Rain and spray must stay out of a survey boat's battery compartment when its hatch is latched.

- The hatch way is 450 x 420 mm with 30 mm corner radii. Round it runs a flat plastic rim, 15 mm wide.
- When shut, the hatch's metal frame lies parallel to the rim, 4 mm above it. Together the two surfaces can be out by about a millimetre.
- Two hand latches and two hinges pull the hatch down; the whole ring may push back with 200 N at most.
- A gutter outside the rim drains most of the water, so the part sees splashes and no standing head.
- It's opened several times a day, in sun and salt air.
- Quantity: 120 a year.

The limit on closing force points to a soft material. I use closed-cell foam that pushes back with about 10 kPa at this squeeze.

The strip is 8 mm wide and 6 mm thick. Shut to 4 mm it is squeezed by a third, and a surface that lies a millimetre low still finds it compressed. The ring's mean length is about 1,736 mm, so the push is 1.736 x 0.008 x 10,000 = 139 N, inside the 200 N allowed.

It sits 3.5 mm in from each edge of the 15 mm rim, which leaves room for placing it by hand. Cutting the whole ring from sheet in one stroke of a steel-rule die leaves no joint to leak, as a strip laid round the corners would. The foam in the middle is waste or goes to smaller parts.

The model, in FreeCAD:

```python
"""Hatch seal."""

import FreeCAD as App
import Part
from FreeCAD import Vector

RIM_W = 15
WAY_L, WAY_W, WAY_R = 450, 420, 30
SEAL_W = 8
SEAL_T = 6
SEAL_INSET = (RIM_W - SEAL_W) / 2


def oblong(x, y, length, width, r):
    arcs = []
    for i, j, start in ((-1, -1, 180), (1, -1, 270), (1, 1, 0), (-1, 1, 90)):
        centre = Vector(x + i * (length / 2 - r), y + j * (width / 2 - r), 0)
        arcs.append(Part.makeCircle(r, centre, Vector(0, 0, 1), start, start + 90))
    edges = []
    for a, b in zip(arcs, arcs[1:] + arcs[:1]):
        edges += [a, Part.makeLine(a.valueAt(a.LastParameter), b.valueAt(b.FirstParameter))]
    return Part.Wire(edges)


def slab(outline, z0, z1):
    """Extrudes an outline that lies in XY."""
    return Part.Face(outline).extrude(Vector(0, 0, z1 - z0)).translated(Vector(0, 0, z0))


def way_outline(grow=0.0):
    return oblong(0, 0, WAY_L + 2 * grow, WAY_W + 2 * grow, WAY_R + grow)


seal = slab(way_outline(SEAL_INSET + SEAL_W), 0, SEAL_T)
seal = seal.cut(slab(way_outline(SEAL_INSET), 0, SEAL_T))

result = seal
Part.show(result)
```
